Between a robot's shoulder and its upper arm there is a 1.5 mm gap that must keep dust and splashing water away from a bearing and a stop track. Measured from the joint axis, the turning arm has a face groove of 108 mm outside diameter, 2.5 mm wide and 2 mm deep, and the fixed face opposite is milled flat out to 55 mm radius. The joint swings 220° at up to 133°/s with grease on the faces, and 300 arms are built a year.

The rubbing speed is only 2.32 rad/s × 0.054 m = 0.13 m/s and there is no pressure, so a simple greased lip in nitrile is enough. I mould it as one ring.

**Foot:** it has to stay in the groove without glue. Half-way down, a bead on each side makes the section 2.9 mm wide in the 2.5 mm groove, a squeeze of 0.2 mm a side. Above and below the beads it narrows, so it presses in easily and the rubber has somewhere to go. The mould parts at the beads, which keeps the flash off the lip.

**Lip:** it stands 2 mm above the groove, so the 1.5 mm gap bends it by 0.5 mm and takes up small errors in the faces. It leans outward by 1.4 mm, toward the dirt. Its tip is 1.1 mm thick and, before it is bent, reaches out to 54.7 mm radius. Bending moves it outward by some tenths, so its outer edge may leave the 55 mm of flat face; that is to be tested.

The part in FreeCAD (millimetres):

```python
"""Drum seal."""

import FreeCAD as App
import Part
from FreeCAD import Vector

GAP = 1.5  # between links that turn on each other
SEAL_W = 2.5
SEAL_DEEP = 2
SEAL_BEAD = 0.2
LIP_SQUEEZE = 0.5


def turned(*profile):
    """A solid of revolution about z from (radius, z) corners."""
    points = [Vector(r, 0, z) for r, z in profile]
    face = Part.Face(Part.makePolygon(points + points[:1]))
    return face.revolve(Vector(0, 0, 0), Vector(0, 0, 1), 360)


d = 108
lean = 1.4

foot, tip = (d - SEAL_W) / 2, GAP + LIP_SQUEEZE
outer, inner = (
    [
        (foot + s * 0.6, -SEAL_DEEP),
        (foot + s * (SEAL_W / 2 + SEAL_BEAD), -SEAL_DEEP / 2),
        (foot + s * 0.7, 0),
        (foot + lean + s * 0.55, tip),
    ]
    for s in (1, -1)
)

result = turned(*inner, *outer[::-1])
Part.show(result)
```
